- Upper arm of a walking robot's first leg link. It takes the swing drive's torque and carries it to a block that holds the next servo. 30 a year.
- Datum: the swing axis, with x outward. Heights are from the hip servo's lug seat.
- A 6 × 13 × 5 mm bearing sits on the drive shaft, from height 18 to 23. It carries about 52 N radially.
- A spring coupling of 19 mm outside diameter starts at height 26. Its 12 mm bore grips the link with two opposite cone-point screws at height 30. Stall torque is 2.9 N m.
- The 5.99 mm drive shaft runs up through the middle.
- The block is 26 mm wide, from x = 22 to 48, with its top at height 27. It takes 4 mm shoulder screws at x = 25.5 and 44.5.

Bearing and coupling must share one axis, so their seats belong in one piece. It is milled from 6061, with a 6 mm thick eye of 12 mm radius.

The bearing presses into a 12.99 mm seat from below. A hollow spigot, 11.96 mm in diameter with a 6.5 mm bore, rises above it into the coupling. A cross hole at height 30 has countersunk mouths for the cone points. Each point carries at least 2.9 / 0.012 = 242 N by form, so the drive cannot slip.

The block's top lies 9 mm above the underside of the eye. A riser between x = 15 and 21.7 climbs to it and ends in a 3 mm tail that lies on the block. The riser stays 0.3 mm off the block's face, so only the tail and the two reamed 4 mm holes set the plate's position.

CAD program (OpenSCAD, mm):

```openscad
// Coxa top plate. z = 0 is the underside of its eye, at height 18.

$fn = 96;
eps = 0.01;

LEAD_IN = 0.3;
FIT_D = 4;
SERVO_L = 40;
SERVO_NOSE = 10;
SERVO_MID = SERVO_L / 2 - SERVO_NOSE;
PLATE_T = 6;
BEARING_W = 5;
SEAT_D = 12.99;
DRIVE_Z = 18;
RING_D = 17;
RING_H = 1.5;
SPIGOT_D = 11.96;
SPIGOT_H = 10;
SPIGOT_BORE = 6.5;
RELIEF_D = 9;  // clears the inner ring
RELIEF_H = 0.5;
COUPLING_Z = 26;
SPIGOT_SET = [4, SPIGOT_D, 3.8];
SET_HOLE = 1.5;
COXA_L = 35;
HIP_DROP = 9.5;  // the hip servo's lugs lie so far below the lift axis
BLOCK_L = 55;
BLOCK_W = 26;
BLOCK_SCREW = 9.5;
COXA_W = 24;
COXA_RISER = 15;
COXA_TAIL_T = 3;
COXA_RELIEF = 0.3;
COXA_IN = COXA_L - BLOCK_W / 2;
COXA_OUT = COXA_L + BLOCK_W / 2;
COXA_TOP = HIP_DROP - SERVO_MID + BLOCK_L / 2;
COXA_SCREWS = [for (x = [-BLOCK_SCREW, BLOCK_SCREW]) [COXA_L + x, 0]];
CORNER_R = 4;

// A bore down from z = 0, with an optional 45 degree lead-in at its mouth.
module bored(d, depth, lead_in = 0) {
    translate([0, 0, -depth])
        cylinder(d = d, h = depth + eps);
    if (lead_in > 0)
        translate([0, 0, -lead_in])
            cylinder(r1 = d / 2, r2 = d / 2 + lead_in + eps, h = lead_in + eps);
}

// A cross hole along y through a round of diameter d, countersunk at both ends.
module cone_seats(d, mouth) {
    for (side = [-1, 1])
        translate([0, side * d / 2, 0])
            rotate([-90 * side, 0, 0])
                bored(SET_HOLE, d / 2, (mouth - SET_HOLE) / 2);
}

// Ring and coupling spigot on a plate from z = 0 to PLATE_T.
module drive_spigot() {
    translate([0, 0, PLATE_T])
        rotate_extrude()
            polygon([
                [0, -eps],
                [RING_D / 2, -eps],
                [RING_D / 2, RING_H],
                [SPIGOT_D / 2, RING_H],
                [SPIGOT_D / 2, SPIGOT_H - LEAD_IN],
                [SPIGOT_D / 2 - LEAD_IN, SPIGOT_H],
                [0, SPIGOT_H]
            ]);
}

// Spigot bore, set screw seats and bearing seat.
module drive_bores() {
    translate([0, 0, PLATE_T + SPIGOT_H])
        bored(SPIGOT_BORE, SPIGOT_H + PLATE_T);
    translate([0, 0, COUPLING_Z + SPIGOT_SET[0] - DRIVE_Z])
        cone_seats(SPIGOT_SET[1], SPIGOT_SET[2]);
    rotate([180, 0, 0]) {
        bored(SEAT_D, BEARING_W, LEAD_IN);
        bored(RELIEF_D, BEARING_W + RELIEF_H);
    }
}

module coxa_plan() {
    hull() {
        circle(d = COXA_W);
        for (side = [-1, 1])
            translate([COXA_OUT - CORNER_R, side * (COXA_W / 2 - CORNER_R)])
                circle(r = CORNER_R);
    }
}

seat = COXA_TOP - DRIVE_Z;

module stepped_plate() {
    difference() {
        linear_extrude(seat + COXA_TAIL_T)
            coxa_plan();
        // above the eye
        translate([COXA_RISER - COXA_OUT, -COXA_W / 2 - 1, PLATE_T])
            cube([COXA_OUT, COXA_W + 2, seat]);
        // below the tail
        translate([COXA_IN - COXA_RELIEF, -COXA_W / 2 - 1, -1])
            cube([COXA_OUT, COXA_W + 2, seat + 1]);
    }
}

difference() {
    union() {
        stepped_plate();
        drive_spigot();
    }
    drive_bores();
    for (p = COXA_SCREWS)
        translate([p[0], p[1], seat + COXA_TAIL_T])
            bored(FIT_D, COXA_TAIL_T + seat);
}
```
